This is the moving rod of a small screw-driven actuator: it carries the load at its tip and is driven by a nut at its tail. All lengths are from the tip.

- Load: an M3 screw enters the tip by 3 mm, tightened to 0.5 N m.
- Guide: a bush with a 5 mm bore. At full stroke its front edge lies 11.1 mm from the tip.
- Drive nut: its shoulder meets the tail at 15.35 mm. An M4 x 0.35 stud reaches 5 mm forward from there; the 0.9 mm next to the shoulder has no thread.
- A 3 mm lead screw comes through the nut and reaches to 4.5 mm from the tip when the rod is at its inner stop.
- Forces: 100 N push or pull, and 15 N sideways at the tip.
- Dust must not reach the screw through the tip.
- Quantity: 1,500 a year.

The lead screw needs room inside, so the rod is a tube closed near its tip. I turn it from 303 stainless from both ends and grind it centreless to 4.96 mm, which runs with 0.02 mm a side in the bush.

From the tail, a 3.65 mm bore, also the core of the M4 x 0.35 thread, ends 4.2 mm from the tip. It clears the screw by 0.3 mm. The M3 hole is 3.8 mm deep, so a 0.4 mm web stays between the two and keeps dust out. Both holes must be drilled short and finished with a flat-ended tool: the point of a 140 degree drill is 0.45 mm long at 2.5 mm and 0.66 mm at 3.65 mm, and either would pierce the web.

The first 0.9 mm at the tail is opened to 4.1 mm, to clear the plain part of the nut's stud and let its shoulder seat. The wall there is the thinnest, 0.43 mm: 100 N on 6.1 mm² is 16 MPa. The sideways 15 N bend the threaded tube with about 24 MPa at the bush.

The model, in FreeCAD:

```python
"""Push rod."""

import FreeCAD as App
import Part
from FreeCAD import Vector

PLAY = 0.04  # running and pilot fits, off the shaft
LEAD_IN = 0.3
CAP_L = 4.5
STROKE = 10
ROD_IN = 0.5  # what the rod stands out when fully in
OVERRUN = 0.25  # from the controller's limits to the hard stops
ROD_D = 5
X_STOP = CAP_L + 0.1  # the bush's rear face is the nut's outer stop
ROD_L = ROD_IN + STROKE + X_STOP + OVERRUN
TIP_D, TIP_P, TIP_TAP, TIP_DRILL = 3, 0.5, 3, 3.8  # ISO M3 x 3 deep for the load
ROD_WEB = 0.4  # closes the rod against dust
JOINT_D = 4
JOINT_P = 0.35
JOINT_TAP = 5.6
JOINT_FREE_D, JOINT_FREE_L = 4.1, 0.9
DOWN = Vector(0, 0, -1)

rod = Part.makeCylinder((ROD_D - PLAY) / 2, ROD_L)
rod = rod.makeChamfer(LEAD_IN, [e for e in rod.Edges if e.BoundBox.ZMax < 0.01])

tip = Part.makeCylinder((TIP_D - TIP_P) / 2, TIP_DRILL).fuse(
    Part.makeCylinder(TIP_D / 2, TIP_TAP)
)
rod = rod.cut(tip)

top = Vector(0, 0, ROD_L)
joint = Part.makeCylinder(
    (JOINT_D - JOINT_P) / 2, ROD_L - TIP_DRILL - ROD_WEB, top, DOWN
).multiFuse([
    Part.makeCylinder(JOINT_D / 2, JOINT_TAP, top, DOWN),
    Part.makeCylinder(JOINT_FREE_D / 2, JOINT_FREE_L, top, DOWN),
])
rod = rod.cut(joint)

result = rod.removeSplitter()
Part.show(result)
```
